The part closes a small motor in a camera head's joint, holds the rotor's upper bearing and carries an encoder reader. All heights are from the joint's mounting plane.

- Motor housing: top at 47.5, Ø60 outside, Ø50.05 bore, four M2.5 threads on Ø55 at 60° and every 90°. Mounting screws on Ø57, at 30° and every 90°, need a Ø5 way for their driver.
- Bearing 10 × 19 × 5 from 41.5, pushed down with 55 N by a wave washer, Ø18.6 × Ø15.3, 1.15 high when fitted.
- Windings and sensor board: inside diameter 35.3, up to 44.2.
- Encoder disc, Ø37, turns between 49.2 and 53.5 on a Ø12.8 sleeve.
- Reader: Ø48.4, underside at 54.5, three M2 screws on Ø44.5, at 0° and every 120°. Its cover slips over Ø49 down to 53.
- Motor leads are bent up past the edge on two opposite sides, at 0° and 180°.
- 300 a year; 2,400 rpm.

Bearing, encoder disc and reader share one axis, so I turn the cap from 6061-T6 bar, then notch, drill and tap it.

A Ø50.04 pilot centres it in the housing's Ø50.05 bore. A Ø25 sleeve reaches down inside the windings to hold the bearing. Its Ø19.01 bore is a slip fit, because the washer must be able to push the bearing. The washer bears on a lip at 47.65, exactly 1.15 mm above the bearing, so the turned depth sets the 55 N.

Above the 2 mm flange stands a rim, Ø49 outside and Ø40 inside, up to 54.5. It gives the Ø37 disc 1.5 mm all round, seats the reader and centres its cover. The rim's 4.5 mm thickness holds the M2 threads. Two 8 mm notches in the flange start 26 mm from the axis, outside the pilot, and let the leads bend up. Four Ø5 scallops keep the housing's screws within reach.

The part in FreeCAD (millimetres):

```python
"""Motor cap."""

import math
import FreeCAD as App
import Part
from FreeCAD import Vector

PITCH = {2: 0.4, 2.5: 0.45, 3: 0.5, 4: 0.7, 5: 0.8, 6: 1}  # ISO 261 coarse
CLEAR = {2: 2.4, 2.5: 2.9, 3: 3.4, 4: 4.5, 5: 5.5, 6: 6.6}  # ISO 273 medium
DRILL_POINT = 140
BOND = 0.05
REGISTER = 0.01  # play of the pilot in the housing, H6/h6, and of the bearing in its bore
BREAK = 0.3


def ring(d, count, start=0):
    """Places on a bolt circle."""
    return [(d / 2 * math.cos(a), d / 2 * math.sin(a)) for a in (math.radians(start + 360 * k / count) for k in range(count))]


STATOR_OD = 50
REAR_OD = 19
BALL_B = 5
REAR_Z = 41.5
SPRING_H = 1.15
MOTOR_D = 60
MOTOR_TOP = 47.5
MOTOR_HOLES, SCALLOP_D = ring(57, 4, 30), 5  # M2.5, with a way for the driver down the motor's side
LEAD_WAY_W = 8
CAP_WAY_R = 26
CAP_HOLES = ring(55, 4, 60)
CAP_T = 2
CAP_RIM_D, CAP_ROOM_D, CAP_FLOOR, CAP_TOP = 49, 40, 48.5, 54.5
READER_HOLES = ring(44.5, 3)
READER_DEPTH = 4.1
REAR_TOP = REAR_Z + BALL_B
Z = Vector(0, 0, 1)


def section(*corners):
    """Half section for a revolve about z, from corners (diameter, z) or (diameter, z, chamfer)."""
    places = [Vector(c[0] / 2, 0, c[1]) for c in corners]
    points = []
    for i, c in enumerate(corners):
        p = places[i]
        if len(c) == 3:
            for q in (places[i - 1], places[(i + 1) % len(places)]):
                points.append(p + (q - p) * (c[2] / (q - p).Length))
        else:
            points.append(p)
    return Part.Face(Part.makePolygon(points + [points[0]]))


def drilling(d, depth, core, past):
    """The room of a blind hole: d to its depth, then the drill's core and point."""
    point = core / 2 / math.tan(math.radians(DRILL_POINT / 2))
    half = section((0, 0), (d, 0), (d, -depth), (core, -depth), (core, -depth - past), (0, -depth - past - point))
    return half.revolve(Vector(0, 0, 0), Z, 360)


def runout(pitch):
    return math.ceil(15 * pitch + 0.5) / 10


def tapped(places, z, d, depth):
    room = drilling(d, depth, d - PITCH[d], runout(PITCH[d]))
    return [room.translated(Vector(x, y, z)) for x, y in places]


def bored(places, z, d, depth):
    """Bores down from a level, each with its seam facing away from the axis."""
    tools = []
    for x, y in places:
        tool = Part.makeCylinder(d / 2, depth)
        tool.Placement = App.Placement(Vector(x, y, z - depth), App.Rotation(Z, math.degrees(math.atan2(y, x))))
        tools.append(tool)
    return tools


pilot_d, seat_d = STATOR_OD + BOND - REGISTER, REAR_OD + REGISTER
pilot, seat, top = MOTOR_TOP - 1.5, REAR_TOP + SPRING_H, MOTOR_TOP + CAP_T
cap = section(
    (seat_d, REAR_Z, BREAK), (REAR_OD + 6, REAR_Z, BREAK), (REAR_OD + 6, pilot),
    (pilot_d, pilot, BREAK), (pilot_d, MOTOR_TOP), (MOTOR_D, MOTOR_TOP, BREAK), (MOTOR_D, top, BREAK),
    (CAP_RIM_D, top), (CAP_RIM_D, CAP_TOP, BREAK), (CAP_ROOM_D, CAP_TOP, BREAK), (CAP_ROOM_D, CAP_FLOOR),
    (REAR_OD - 4, CAP_FLOOR), (REAR_OD - 4, seat), (seat_d, seat),
).revolve(Vector(0, 0, 0), Z, 360)

# the lead ways' round ends lie on the rim, so a bore opens each way fully
tools = bored(ring(2 * CAP_WAY_R + LEAD_WAY_W, 2), top, LEAD_WAY_W, CAP_T)
tools += bored(MOTOR_HOLES, top, SCALLOP_D, CAP_T)
tools += bored(CAP_HOLES, top, CLEAR[2.5], CAP_T)
tools += tapped(READER_HOLES, CAP_TOP, 2, READER_DEPTH)
for tool in tools:
    cap = cap.cut(tool)

result = cap
Part.show(result)
```
